Everything in a benchtop microplate handler stands on this plate: up to 850 N with full racks, passed to the bench by a foot under each end and one in the middle (M5 screws at x = -615, -30 and 555, y = -70.5, and at x = -555, 30 and 615, y = 9.5). With x from mid-length and y rearward from the cabinet's front face, it takes two 1,280 mm rails at y = -107 and -29 (M3 holes every 40 mm), six posts at x = ±196.5, ±235.5 and ±628.5 (M5 threads 5.5 mm either side, y = 54.5), a motor mount with M5 threads at x = 574 and 602, y = 55.5, an idler plate with M4 screws at x = -593, y = 16 and 50, M6 rubber stops at x = ±572, y = 14, and a tag on its front edge (M3 screws at x = -632 and -604). The racks' tops stand 1,097 mm above the bench. The machine runs on 230 V, and its earth lead ends on the post at x = -628.5. The cabinet's back lies at y = 65, the end feet cover the last 125 mm, and all else weighs 54 of the permitted 70 kg; 60 a year are needed, wiped with 70% ethanol.

One plate carries rails, cabinet and belt drive, so no joint between plates can shift them. Its holes place them only roughly, as the screws of rails, posts and motor mount have 0.25 mm of play each way. The front rail is therefore set to a straightedge, and the rear one by running the carriage along both before its screws are tightened. It measures 1,295 x 191 x 12 mm, which gives each 1,280 mm rail 7.5 mm to spare at either end and brings the rear edge flush with the cabinet's back.

Weight settles the material. In aluminium 6061-T6 it is 1,295 x 191 x 12 mm³ x 2.7 g/cm³ = 8 kg, and the machine 62 kg. The same plate in steel weighs 23 kg and takes the machine to 77 kg, over its 70.

The rails screw into 64 M3 threads in the plate itself. The screws for the posts and the motor mount come from below. Their heads lie in counterbores 6 mm deep, because the end feet cover some of them and must lie flat; 6 mm of metal is left under each head. The threads for feet, idler and stops go right through. Anodising protects the surface that is wiped. It also insulates, so a plate anodised all over has no sure path to earth and could become live if a mains lead came loose. The 20 x 17 mm seat of the post at x = -628.5 is therefore masked and stays bare. The post's designer is asked to mask its underside too, and a 12 mm circle under the earth lead.

Standing free, the machine is easy to tip. It and its feet are 191 mm deep, so with the full weight over mid-depth a pull of 850 N x 95.5 mm / 1,097 mm = 74 N at the racks' tops is enough. The plate therefore has 6.6 mm through holes at x = ±625, y = -50, between the rails and beyond the carriage's reach, for M6 screws that must hold it to the bench before the racks are loaded. They stand 76 mm behind the front edge, so a pull of 250 N puts (250 N x 1,097 mm - 850 N x 95.5 mm) / (2 x 76 mm) = 1,270 N on each. That is about a ninth of the proof load of an M6 screw of class 8.8, but too much to trust to a thread in wood, so nuts and wide washers go under the bench top. The end foot's designer is asked for 6.6 mm through holes 40 mm outward of the foot's middle and 19.5 mm to either side of its mid-depth: one foot serves both ends, turned round, and each end uses one of the two.

The model, in FreeCAD:

```python
"""Base."""

import FreeCAD as App
import Part
from FreeCAD import Vector

LENGTH, FRONT, BACK = 1295, -126, 65
SECTION = 432
FOOT_H = 11
DECK = 23
FOOT_L = 125
FOOT_SCREW_Y = 40
FOOT_SCREW_X = 30
TAG_X = -618
TAG_SCREW_X = 14
UPRIGHT_X = 196.5
HEEL_SCREW = (5.5, 54.5)
SECTIONS = [k * SECTION for k in (-1, 0, 1)]
UPRIGHTS = [x + s * UPRIGHT_X for x in SECTIONS for s in (-1, 1)]
MID_Y = (FRONT + BACK) / 2
RAIL_Y = (-107, -29)
RAIL_PITCH = 40
RAIL_HOLES = 32
TRAVEL = 550
PULLEY_X = 588
BELT_Y = 33
TONGUE_W = 30
BUFFER_D = 14
BUFFER_Y = 14
IDLER_SCREWS = [(-5, -17), (-5, 17)]
BUFFER_X = TRAVEL + (TONGUE_W + BUFFER_D) / 2
BENCH_SCREW = (625, -50)
COARSE = {2: 0.4, 2.5: 0.45, 3: 0.5, 4: 0.7, 5: 0.8, 6: 1}
CLEAR = {2.5: 2.9, 3: 3.4, 4: 4.5, 5: 5.5, 6: 6.6}
CAP = {2: 3.8, 2.5: 4.5, 3: 5.5, 4: 7, 5: 8.5, 6: 10}
UP = Vector(0, 0, 1)
DOWN = Vector(0, 0, -1)
FORE = Vector(0, -1, 0)


def drill(shape, places, d, depth, way=UP):
    """Holes from places on a face that looks along way."""
    return shape.cut([Part.makeCylinder(d / 2, depth, p, way * -1) for p in places])


def tap(shape, places, d, depth, way=UP):
    """A blind thread over its deeper core hole."""
    shape = drill(shape, places, d, depth, way)
    return drill(shape, places, d - COARSE[d], depth + 3 * COARSE[d], way)


def counterbore(shape, places, d, depth, sunk, way=UP):
    """For cap screws whose heads seat at the places."""
    shape = drill(shape, places, CLEAR[d], depth, way)
    return drill(shape, [p + way * sunk for p in places], CAP[d] + 1, sunk, way)


FEET = [s * (LENGTH - FOOT_L) / 2 for s in (1, -1)]
RAIL_SEATS = [(k - (RAIL_HOLES - 1) / 2) * RAIL_PITCH for k in range(RAIL_HOLES)]
HEEL_SEATS = [(s * HEEL_SCREW[0], HEEL_SCREW[1]) for s in (1, -1)]
MOUNT_SEATS = [(x, 22.5) for x in (-14, 14)]

t = DECK - FOOT_H
base = Part.makeBox(LENGTH, BACK - FRONT, t, Vector(-LENGTH / 2, FRONT, 0))
base = base.makeFillet(2, [e for e in base.Edges if abs(e.Length - t) < 1e-6])
base = drill(base, [Vector(x, y, t) for y in RAIL_Y for x in RAIL_SEATS], 3, t)
base = drill(base, [Vector(x + s * FOOT_SCREW_X, MID_Y + s * FOOT_SCREW_Y, t) for x in [*FEET, 0] for s in (-1, 1)], 5, t)
base = counterbore(base, [Vector(x + dx, y, 6) for x in UPRIGHTS for dx, y in HEEL_SEATS], 5, t, 6, DOWN)  # the post's seat at x = -628.5 is masked, for earth
base = counterbore(base, [Vector(PULLEY_X + x, BELT_Y + y, 6) for x, y in MOUNT_SEATS], 5, t, 6, DOWN)
base = drill(base, [Vector(x - PULLEY_X, BELT_Y + y, t) for x, y in IDLER_SCREWS], 4, t)
base = drill(base, [Vector(s * BUFFER_X, BUFFER_Y, t) for s in (1, -1)], 6, t)  # buffers
base = drill(base, [Vector(s * BENCH_SCREW[0], BENCH_SCREW[1], t) for s in (1, -1)], CLEAR[6], t)  # for screws into the bench, against tipping
base = tap(base, [Vector(TAG_X + s * TAG_SCREW_X, FRONT, t / 2) for s in (1, -1)], 3, 6, FORE)

result = base
Part.show(result)
```
